Fitters adjust two rope ends through a window near the foot of a blasting robot's column, and this piece holds the window's cover flush with the tube, because a rubber wiper runs over it. The tube is 210 mm square with 6 mm walls and 6 mm inner corner radii; its window is 150.6 mm wide and 356.6 mm high, and the ropes hang 45 mm to each side of the window's centre. The 6 mm cover has twelve sunk M5 screws, placed from that centre at 63 mm to each side at heights of 0, ±80 and ±160 mm, and on the centreline at ±160 mm; grit must stay out, and 20 are needed a year.

A flush cover has to be held from behind, so this is a flat frame welded to the inside of the wall. It is laser-cut from 6 mm S355, then drilled and tapped M5 through. The cover is as thick as the wall, so resting on the frame brings it level with the outside.

At 174 × 380 mm the frame laps the wall by about 12 mm all round, enough for a weld. Its edges lie 87 mm from the centre, on the flat of a wall that begins to curve at 93 mm.

The opening is 102 × 296 mm. That shows both rope ends at ±45 mm and lets a spanner in. It also leaves a land 24 mm wide at the sides and 30 mm at the ends, which carries the screws and a continuous line of sealant.

The part in FreeCAD (millimetres):

```python
"""Access frame."""

import FreeCAD as App
import Part
from FreeCAD import Vector

ACCESS_W = 150
ACCESS_H = 356
ACCESS_SCREWS = [(x, y) for x in (-63, 63) for y in (-160, -80, 0, 80, 160)] + [(0, -160), (0, 160)]
LID_T = 6


def oblong(x0, x1, y0, y1, radius, top, bottom=0):
    box = Part.makeBox(x1 - x0, y1 - y0, top - bottom, Vector(x0, y0, bottom))
    corners = [e for e in box.Edges if e.BoundBox.ZLength > (top - bottom) / 2]
    return box.makeFillet(radius, corners)


def holes(points, diameter, top, bottom):
    return [Part.makeCylinder(diameter / 2, top - bottom, Vector(x, y, bottom)) for x, y in points]


frame = oblong(-ACCESS_W / 2 - 12, ACCESS_W / 2 + 12, -ACCESS_H / 2 - 12, ACCESS_H / 2 + 12, 8, LID_T)
frame = frame.cut(oblong(24 - ACCESS_W / 2, ACCESS_W / 2 - 24, 30 - ACCESS_H / 2, ACCESS_H / 2 - 30, 10, LID_T + 1, -1))
frame = frame.cut(holes(ACCESS_SCREWS, 5, LID_T + 1, -1))

result = frame
Part.show(result)
```
